A 10 kV lead, 5.4 mm thick over its paper, runs level along the upright face of a beech core clamp in an oil-filled transformer, and four of these parts, 145 mm apart, hold it against that face for 25 years. Measured from the lead's centre line, a glass-epoxy M8 stud stands out of the clamp 17 mm higher up, projects 26 mm and takes a nut 8 mm high, and the flat underside of a fixed batten lies 41 mm higher up; over one of the four parts it has a notch 20 mm wide, centred on the stud and reaching 20 mm out from the clamp. The part must not turn as the nut is tightened, must grip the paper without crushing it, and must keep within 30 mm of the clamp, where other leads rise; the oil reaches 100 °C, no metal is allowed so near the lead, and 6,000 are needed a year.

Holding a live lead without metal, and without biting into its paper, suits a small block of beech: 30 mm wide, 15 mm thick and 52 mm high, sawn from a bar, then grooved and drilled.

The groove is 5.1 mm deep for a lead of 5.4 mm. When the nut is tight, the block lands on the clamp and the paper is squeezed by 0.3 mm and no more. The groove's width of 6 mm leaves the paper room to spread. Below it, a tip 8 mm high also rests on the clamp, so the wood bears on both sides of the lead.

The top butts against the batten out to both edges of the block; under the notch, 5 mm on each side still bears. Without that, one stud in a 9 mm hole would let the block swing round with its nut.

Behind the groove 9.9 mm of wood remains. Block and nut take 15 + 8 = 23 mm of the stud's 26 mm.

The part in build123d (millimetres):

```python
"""Lead stay. Holds the lead on the clamp, in a groove along x at z = 0. Its top butts against the batten, so that it can't turn on its stud."""

from build123d import *

CLEAR = {6: 6.6, 8: 9, 10: 11, 12: 13.5, 16: 18, 20: 21}
YOKE_PITCH = 600
YOKE_Z = 138
CORE_MID, TOP_YOKE_Z = YOKE_Z + YOKE_PITCH / 2, YOKE_Z + YOKE_PITCH
CLAMP_CROWN = 45
CLAMP_TOP = TOP_YOKE_Z + CLAMP_CROWN
PACK_H = 470
PACK_TOP = CORE_MID + PACK_H / 2
LEAD_D = 5.4
LEAD_SQUEEZE = 0.3
LEAD_GROOVE = (6, LEAD_D - LEAD_SQUEEZE)
BATTEN_H = 24
HIGH_RUN = PACK_TOP + 45
STAY_W = 30
STAY_T = 15
STAY_TIP = 11
STAY_STUD = 17
OUT = (Align.CENTER, Align.MIN, Align.MIN)
ALONG_Y = (90, 0, 0)

width, depth = LEAD_GROOVE
with BuildPart() as piece:
    with Locations((0, 0, -STAY_TIP)):
        Box(STAY_W, STAY_T, CLAMP_TOP - BATTEN_H - HIGH_RUN + STAY_TIP, align=OUT)
    with Locations((0, depth / 2)):
        Box(STAY_W, depth, width, mode=Mode.SUBTRACT)
    with Locations(Location((0, 0, STAY_STUD), ALONG_Y)):
        Hole(CLEAR[8] / 2)

result = piece.part
```
